This shell closes a desktop KVM adapter's top, front and sides, sliding rearward onto a base. Millimetres from the middle of the base's underside, y rearward, z up.

- Base sides: x ±96.4, y −46.5 to 48, tops z 23.9; open between y ±28 above z 6.
- Base front lip: face y −49.2, top z 3.5. Rear wall: face y 50; contact bumps to z 24.2.
- M3 threads in base: sides y ±43, z 12.5 and roof x 0, y 44, for screws with 90° heads 5 across, to lie flush; sides y ±34, z 12.5, for rack brackets.
- USB-A: x ±80, z 14.4, 7x14.
- Moving buttons: x −58.5, −8.5, z 12.6, 7.5 diameter.
- Lamps: x 12, 38.5, 46, z 8.8.
- Mini-B shell: x 25.5, z 9.15, 7.7x3.9.
- A 100 N hand must leave no dent.
- 3.7 W leaves without a fan.
- Shielding contact with the base.
- Yearly need: 3,000.

The hand sets the sheet. Over a 100 x 195 mm top, 100 N on a 50 mm palm gives about 160 MPa in 0.8 mm steel, but about 290 MPa in 0.6 mm, where mild sheet would dent. So it is 0.8 mm galvanised steel, turret punched, folded, and powder coated outside only to keep the contact faces bare.

The sides clear the base by 0.3 mm, for scatter in the bends. The front wall meets the lip, and its ends turn in 3.2 mm to back the open corners, stopping 0.3 mm short of the base's sides. A square wall would only touch the lip, and a fold 1° open would leave a gap of nearly 0.4 mm and no contact there. So this fold goes 2° past square, and the lip springs the wall back by about 0.7 mm; a fold 1° short of that still presses by about 0.35 mm. The model shows the cover free, with the wall leaning in. On the lip it stands upright, which brings its openings and returns to their places.

Countersinks are 0.55 mm deep, which leaves a 0.25 mm land under each screw head. Socket openings have 0.4 mm of play all round and the button holes 0.5 mm. Seven slots a side, 8 x 2.5 mm and slanted at 45°, lie over the base's openings with 2.6 mm of metal between them.

The model, in CadQuery:

```python
"""Cover."""

import cadquery as cq

WIDTH, DEPTH, HEIGHT = 195, 100, 25
COVER_T, BASE_T = 0.8, 0.6
COVER_BEND = 2 * COVER_T
GAP = 0.3  # between cover and base, for the scatter of the bends; the screws spring the base's sides out across it
CORNER = 0.1
OVERBEND = 2  # degrees past square: the front wall presses on the base's lip, which springs it upright
INNER_X = WIDTH / 2 - COVER_T - GAP  # outside of the base, and ends of the front and rear walls
FRONT_X = INNER_X - COVER_BEND - CORNER
SKIRT_Z = BASE_T  # lower edge of the cover
RETURN, RETURN_TOP = 3.2, HEIGHT - COVER_BEND - CORNER  # the front wall turns in behind the sides
SIDE_FRONT = -DEPTH / 2 + COVER_BEND + CORNER
SIDE_Z, VENT_Z = HEIGHT / 2, 11.5  # lines of screws and vents; the left side mirrors the right
VENTS, VENT_PITCH, VENT, VENT_LEAN = 7, 7.2, (8, 2.5), 45
SCREW_Y, BRACKET_Y, TOP_SCREW_Y = 43, 34, 44
M3_CLEAR = 3.4
SINK_D = 5
SINK_HOLE = 3.9
BOARD_T = 1.6
STANDOFF_H = 5.6
BOARD_Z = STANDOFF_H + BOARD_T
FRONT_USB_X, BUTTON_X, MINI_X, LED_X = (-80, 80), (-58.5, -8.5), 25.5, (12, 38.5, 46)
PLAY = 0.4  # round a port in its cut-out
USB_A_Z = 7.2
USB_A_FLARE = (7, 14)
USB_A_CUT = [size + 2 * PLAY for size in USB_A_FLARE]
MINI_Z = 1.95
MINI_WALL = 0.4
MINI_MOUTH = [(3.45, 1.55), (3.45, 0.2), (2.85, -0.6), (2.85, -1.55)]
LED_Z, LED_CUT = 1.6, 1.5
BUTTON_Z, BUTTON_CUT = 5.4, 8.5


def folded(plane, half_width, foot, top):
    """Section of the sheet, folded down from the top to a foot on either side."""
    inside = COVER_BEND - COVER_T
    return (
        cq.Workplane(plane)
        .moveTo(-half_width, foot)
        .vLineTo(top - COVER_BEND)
        .tangentArcPoint((COVER_BEND, COVER_BEND))
        .hLineTo(half_width - COVER_BEND)
        .tangentArcPoint((COVER_BEND, -COVER_BEND))
        .vLineTo(foot)
        .hLine(-COVER_T)
        .vLineTo(top - COVER_BEND)
        .tangentArcPoint((-inside, inside))
        .hLineTo(COVER_BEND - half_width)
        .tangentArcPoint((-inside, -inside))
        .vLineTo(foot)
        .close()
    )


x, y = WIDTH / 2, DEPTH / 2

# top and sides
top = folded(cq.Plane.named("XZ", (0, y, 0)), x, SKIRT_Z, HEIGHT).extrude(y - SIDE_FRONT)

# front wall
front = (
    cq.Workplane("YZ")
    .moveTo(-y, SKIRT_Z)
    .vLineTo(HEIGHT - COVER_BEND)
    .tangentArcPoint((COVER_BEND, COVER_BEND))
    .hLineTo(0)
    .vLine(-COVER_T)
    .hLineTo(COVER_BEND - y)
    .tangentArcPoint((COVER_T - COVER_BEND, COVER_T - COVER_BEND))
    .vLineTo(SKIRT_Z)
    .close()
    .extrude(FRONT_X, both=True)
)

# its returns, drawn from above with the front wall uppermost
returns_plane = cq.Plane(origin=(0, 0, RETURN_TOP), xDir=(1, 0, 0), normal=(0, 0, -1))
returns = folded(returns_plane, INNER_X, y - RETURN, y).extrude(RETURN_TOP - SKIRT_Z)

cover = top.union(front).union(returns)

# ports, buttons and lights in the front wall
ports = (
    cq.Workplane("XZ", origin=(0, -y, BOARD_Z))
    .pushPoints([(u, USB_A_Z) for u in FRONT_USB_X])
    .rect(*USB_A_CUT)
    .pushPoints([(u, BUTTON_Z) for u in BUTTON_X])
    .circle(BUTTON_CUT / 2)
    .pushPoints([(u, LED_Z) for u in LED_X])
    .circle(LED_CUT / 2)
    .extrude(-COVER_T)
)
mini = (
    cq.Workplane("XZ", origin=(MINI_X, -y, BOARD_Z + MINI_Z))
    .polyline(MINI_MOUTH[::-1] + [(-u, v) for u, v in MINI_MOUTH])
    .close()
    .offset2D(MINI_WALL + PLAY)
    .extrude(-COVER_T)
)
cover = cover.cut(ports).cut(mini)

# front wall and returns, turned past square about the middle of the bend, which grows to match
hinge = (0, COVER_BEND - y, HEIGHT - COVER_BEND)
room = cq.Workplane("XY", origin=(0, -y, 0)).box(
    2 * INNER_X + GAP, 4 * RETURN, HEIGHT - COVER_BEND, centered=(True, True, False)
)
wall = cover.intersect(room).rotate(hinge, (1, *hinge[1:]), OVERBEND)
bend = (
    cq.Workplane("XY", origin=hinge)
    .pushPoints([(0, COVER_T / 2 - COVER_BEND)])
    .rect(2 * FRONT_X, COVER_T)
    .revolve(OVERBEND, (0, 0), (1, 0))
)
cover = cover.cut(room).union(bend).union(wall)

# vents and bracket holes through both sides
vents = (
    cq.Workplane("YZ", origin=(0, 0, VENT_Z))
    .rarray(VENT_PITCH, 1, VENTS, 1)
    .slot2D(*VENT, VENT_LEAN)
    .extrude(x, both=True)
)
bracket_holes = (
    cq.Workplane("YZ", origin=(0, 0, SIDE_Z))
    .pushPoints([(-BRACKET_Y, 0), (BRACKET_Y, 0)])
    .circle(M3_CLEAR / 2)
    .extrude(x, both=True)
)
cover = cover.cut(vents).cut(bracket_holes)

# countersunk screws in the sides and the top
for s in (-1, 1):
    side = cq.Plane(origin=(s * x, 0, SIDE_Z), xDir=(0, 1, 0), normal=(s, 0, 0))
    cover = (
        cover.copyWorkplane(cq.Workplane(side))
        .pushPoints([(-SCREW_Y, 0), (SCREW_Y, 0)])
        .cskHole(SINK_HOLE, SINK_D, 90, COVER_T)
    )
cover = (
    cover.copyWorkplane(cq.Workplane("XY", origin=(0, 0, HEIGHT)))
    .pushPoints([(0, TOP_SCREW_Y)])
    .cskHole(SINK_HOLE, SINK_D, 90, COVER_T)
)

result = cover
```
